- 20,000 a year, for a glazed wall clock in dry rooms.
- This part fills the depth between dial and glass. It is the dark inner wall that the viewer sees, and it pushes the glass forward through foam pads.
- Heights run forward from the wall, radii from the clock's axis.
- Behind: the dial's flat flange at z 46, radius 285.9 to 295.6. Twelve pillars rise from it, their inner edges at radius 289.7.
- In front: the glass, radius 289, back face at z 75.5. The case's lip in front of it has an opening of radius 284.
- Pads: six, 24 x 4 mm and 3 mm thick, centred at radius 286.6, to be squeezed by a third. They should not be seen from the front.
- The glass may touch only the pads on this side.

Pads of 3 mm squeezed by a third need a 2 mm gap, so the front land lies at z 73.5, 27.5 mm above the flange. I mould the ring in ABS and paint it dark.

The wall is 2.5 mm thick, with an outside radius of 289.3 at the back. That seats it on the flange and centres it inside the pillars with 0.4 mm to spare. Both faces taper 1° toward the front, so it draws straight off its core. At the front the wall turns in to a land 4.3 mm wide for the pads, with a 0.7 mm fillet in the inner corner.

A fence 1.1 mm thick and 1 mm high runs round the land's inner edge. It hides the pads and still stays 1 mm off the glass. The gates go on the land between pads: stubs on the back edge would lift the ring off its seat and squeeze the pads harder.

The part in FreeCAD (millimetres):

```python
"""Spacer ring."""

from math import radians, tan

import FreeCAD as App
import Part
from FreeCAD import Vector

WALL = 2.5
DRAFT = 1
ROOT_R = 0.7
LIP_Z = 78.5
GLASS_T = 3
PAD_W = 4
PAD_GAP = 2
PAD_R = 286.6
FENCE_D, FENCE_T, FENCE_H = 2 * PAD_R - PAD_W - 0.2, 1.1, PAD_GAP - 1  # hides the pads
SPACER_R, SPACER_TOP = 289.3, LIP_Z - GLASS_T - PAD_GAP
RING_TOP = 46


def drafted(r, z0, z1):
    """Radius at z1 of a wall of radius r at z0."""
    return r - abs(z1 - z0) * tan(radians(DRAFT))


fence_r = FENCE_D / 2
bore_r = fence_r - FENCE_T
root_z = SPACER_TOP - WALL

points = [
    Vector(bore_r, 0, root_z),
    Vector(drafted(SPACER_R - WALL, RING_TOP, root_z), 0, root_z),
    Vector(SPACER_R - WALL, 0, RING_TOP),
    Vector(SPACER_R, 0, RING_TOP),
    Vector(drafted(SPACER_R, RING_TOP, SPACER_TOP), 0, SPACER_TOP),
    Vector(fence_r, 0, SPACER_TOP),
    Vector(fence_r, 0, SPACER_TOP + FENCE_H),
    Vector(bore_r, 0, SPACER_TOP + FENCE_H),
]
profile = Part.Face(Part.makePolygon(points + points[:1]))
ring = profile.revolve(Vector(0, 0, 0), Vector(0, 0, 1), 360)

# Root between the drafted wall and the underside of the top
root_edges = [
    e for e in ring.Edges
    if isinstance(e.Curve, Part.Circle)
    and abs(e.Curve.Center.z - root_z) < 1e-3
    and e.Curve.Radius > fence_r
]
ring = ring.makeFillet(ROOT_R, root_edges)

result = ring
Part.show(result)
```
